- Job: a cross member under the floor of a harvesting robot's cart. It carries part of the folding column that holds the robot's upper body.
- Datum: the member's middle, with x along it.
- It joins two 40 mm square steel rails whose inner faces are 280 mm apart. Its top lies level with theirs, and the floor sheet rests on it.
- Two M8 column bolts pass down through it at x = −62 and x = +36, at full preload. Each runs in a steel sleeve of 13 mm outside diameter.
- Two cable bundles cross it horizontally at mid-height, at x = 62 and x = 100, in nylon liners of 26 mm outside diameter.
- Worst load, when the column's drive peaks: 250 N upward at the first bolt and 750 N at the second.
- Wet concrete below, mist around.
- 40 a year.

The rails are 40 mm square, so the same 40 x 2.5 mm S235 tube fits flush between them and welds to them without packing. It is sawn to 280 mm, drilled in a jig, and coated with the welded frame.

The bolts decide the vertical holes. Full M8 preload would dent a 2.5 mm wall, so the 13.2 mm holes go through top and bottom and let the sleeves take the clamping force.

The cables pass through 26 mm holes in the side walls. The liner at x = 62 ends 6.5 mm short of the sleeve at x = 36, so the two don't meet inside the tube.

Strength is ample. The bolt forces bend the tube with 56 N·m at the second bolt. The section there, less its holes, has a modulus of 3,250 mm³, which gives 17 MPa.

The part in CadQuery (millimetres):

```python
"""Floor tube."""

import cadquery as cq

TUBE = 40
TUBE_WALL = 2.5
RAIL_Y = 160
CABLE_WAY_Y = (100, 62)
FOOT_Y = -128
BASE_BOLT_Y = (-130, -32, 66, 164)
CABLE_LINER_HOLE = 26

CROSS_L = 2 * RAIL_Y - TUBE
SLEEVE_HOLE = 13.2


def square_bar(size, length, radius):
    return (
        cq.Workplane("YZ", origin=(-length / 2, 0, 0))
        .rect(size, size)
        .extrude(length)
        .edges("|X")
        .fillet(radius)
    )


def square_tube(size, length):
    outer = square_bar(size, length, TUBE_WALL + 0.5)
    return outer.cut(square_bar(size - 2 * TUBE_WALL, length, 0.5))


def make_floor_tube():
    sleeve_holes = (
        cq.Workplane("XY", origin=(0, 0, -TUBE / 2))
        .pushPoints([(FOOT_Y + y, 0) for y in BASE_BOLT_Y[2:]])
        .circle(SLEEVE_HOLE / 2)
        .extrude(TUBE)
    )
    cable_holes = (
        cq.Workplane("XZ", origin=(0, TUBE / 2, 0))
        .pushPoints([(x, 0) for x in CABLE_WAY_Y])
        .circle(CABLE_LINER_HOLE / 2)
        .extrude(TUBE)
    )
    return square_tube(TUBE, CROSS_L).cut(sleeve_holes).cut(cable_holes)


result = make_floor_tube()
```
